Precursor mist in argon or hydrogen, at up to 1 l/min and 0.2 bar, has to be carried from the cool inlet of a furnace tube into its hot zone at up to 1600 °C and released 38 mm uphill of the middle of the tube, which is 1000 mm long with a 20 mm bore and inclined at 7°. The pipe that does this is supported only at the inlet, in a steel bore of 6.5 mm that runs from the tube's end to a shoulder 38 mm outside it, where a 4.5 mm passage brings the mist. An O-ring of 6 mm inside diameter and 1.5 mm cord, in an 8.7 mm housing 19 mm from that shoulder, is pushed over the pipe's outer end and must pass it unharmed, then seal and hold the pipe; with three tubes per furnace, we need 60 a year.

The pipe must survive 1600 °C at one end and seal in rubber at the other. It is alumina of 99.7% purity, which serves to about 1700 °C, extruded as a plain tube and fired, then ground outside, because a fired surface is neither round nor smooth enough for an O-ring.

- **Length:** 500 mm. With 38 mm in the fitting, 462 mm reaches into the tube and ends 38 mm short of its middle.
- **Diameter:** 6.35 mm slides in the 6.5 mm bore. The ring's gap is (8.7 - 6.35) / 2 = 1.18 mm, which squeezes the 1.5 mm cord by about a fifth.
- **Bore:** 4 mm leaves a wall of about 1.2 mm. The pipe weighs 0.00073 N/mm, so at the tube's end it bends with 0.00073 x 462² / 2 = 78 N mm. On a section modulus of 21 mm³ that is 3.7 MPa, low for alumina.
- **Cold end:** tapered at 15° over 1.2 mm to a 5.7 mm tip. That is smaller than the ring's 6 mm, so the edge enters without cutting it.

The model, in FreeCAD:

```python
"""Injector. Its cold end is tapered to less than the bore of the O-ring that is pushed over it.
z runs from the hot end, 462 inside the furnace tube, to the cold end at the fitting's shoulder."""

import math
import FreeCAD as App
import Part
from FreeCAD import Vector

PIPE_D = 6.35
INJECTOR_L = 500
INJECTOR_BORE = 4
RING_LEAD, INJECTOR_LEAD = 15, 1.2  # ISO 3601-2 lead-ins for the injector's ring: their angle, and the length of the injector's
INJECTOR_TIP = PIPE_D - 2 * INJECTOR_LEAD * math.tan(math.radians(RING_LEAD))


def turned(points):
    """The profile (radius, z), revolved about z."""
    corners = [Vector(radius, 0, z) for radius, z in points]
    profile = Part.Face(Part.makePolygon(corners + corners[:1]))
    return profile.revolve(Vector(0, 0, 0), Vector(0, 0, 1), 360)


bore, r = INJECTOR_BORE / 2, PIPE_D / 2
injector = turned([(bore, 0), (r, 0), (r, INJECTOR_L - INJECTOR_LEAD), (INJECTOR_TIP / 2, INJECTOR_L), (bore, INJECTOR_L)])

result = injector
Part.show(result)
```
